The crosshead slides inside a robot's arm and works both gripper jaws through two links. In mm, with the jaws open: x outward from the links' pins, y sideways, z above the arm's underside.

- Guide: a ball bushing, 12 x 35, on a fixed rod along x at z=20.
- Closing spring: 10 across, along x at z=45. It pushes from the arm's end wall at x=9.9, and needs 37.4 of length there. It gives 27 N, 22 on a plate.
- Opening: a 4 mm push rod meets the crosshead at x=-33.5, z=45, with up to 45 N.
- Links: on two 2.5 x 16 pins at y=±2.8 that reach down to z=-5.7. The links pull at z=-3.5.
- Arm floor: top at z=10, with a slot 10.3 wide from x=-14 to 4.5. It stops the crosshead after 9.5 inward; the crosshead mustn't turn.

Room: 25.5 wide, up to z=61. 400 a year.

Spring and push rod, guide, and links act at three heights, so the crosshead is a tall, narrow block: 38 mm long, 16 mm wide, its top at z = 52. It is sawn from aluminium 6061-T6 bar, milled from below and from the front, and anodised black.

Only 5.4 mm is free between its front and the arm's end wall, far too little for the spring. A pocket 32 mm deep takes the rest. The 6 mm left behind the pocket meets the push rod, in line with the spring.

Gripping tilts the block: 22 N x 48.5 mm / 35 mm puts at least 30 N on each end of the bushing. Its bore runs right through at 12.02 mm, for retaining compound.

A foot of 9 x 10 mm reaches into the floor's slot. It keeps the block from turning, stops it after 9.5 mm, and holds the pins near the links. The body itself clears the floor by 0.5 mm.

The part in FreeCAD (millimetres):

```python
"""Crosshead. Runs on a ball bushing, and holds the spring in a pocket. The origin lies between its two pins, level with the arm's underside."""

import FreeCAD as App
import Part
from FreeCAD import Vector

SLIP = 0.02
ARM_RAIL = 10
PALM = (36, 80, 7.2)
SLIDE_T = 3
LINK_PIN = 2.5
KNEE_Y = 2.8
KNEE_PIN_L = 16
LINK_Z = SLIDE_T - PALM[2]
CROSS_W, CROSS_X, CROSS_H, CROSS_FOOT, CROSS_R, CROSS_FOOT_Z = 16, (-33.5, 4.5), 52, (9, 10), 2.5, 2
ROD_Z = 20
BUSHING_D = 12
PUSH_Z = 45
SPRING_D = 10
SPRING_POCKET = 32
CROSS_GAP = 0.5
CROSS_SOLE, KNEE_PIN_Z = ARM_RAIL + CROSS_GAP, LINK_Z - 1.5
X = Vector(1, 0, 0)
Z = Vector(0, 0, 1)


def drill(shape, points, out, d, depth):
    for p in points:
        shape = shape.cut(Part.makeCylinder(d / 2, depth, Vector(*p), out * -1))
    return shape


def block(xs, ys, zs):
    return Part.makeBox(xs[1] - xs[0], ys[1] - ys[0], zs[1] - zs[0], Vector(xs[0], ys[0], zs[0]))


def either_side(size):
    return (-size / 2, size / 2)


back, front = CROSS_X
pins, deep = [(0, y, CROSS_FOOT_Z) for y in (-KNEE_Y, KNEE_Y)], KNEE_PIN_Z + KNEE_PIN_L - CROSS_FOOT_Z

cross = block(CROSS_X, either_side(CROSS_W), (CROSS_SOLE, CROSS_H))
foot = block(either_side(CROSS_FOOT[0]), either_side(CROSS_FOOT[1]), (CROSS_FOOT_Z, CROSS_SOLE))
foot = foot.makeFillet(CROSS_R, [e for e in foot.Edges if e.BoundBox.ZLength > 1])
cross = cross.fuse(foot).removeSplitter()
cross = drill(cross, [(front, 0, ROD_Z)], X, BUSHING_D + SLIP, front - back)
cross = drill(cross, [(front, 0, PUSH_Z)], X, SPRING_D + 0.5, SPRING_POCKET)
cross = drill(cross, pins, -Z, LINK_PIN + SLIP, deep)  # the pins stop where the reamer did
cross = drill(cross, pins, -Z, LINK_PIN - 0.1, deep + 0.6)

result = cross.removeSplitter()
Part.show(result)
```
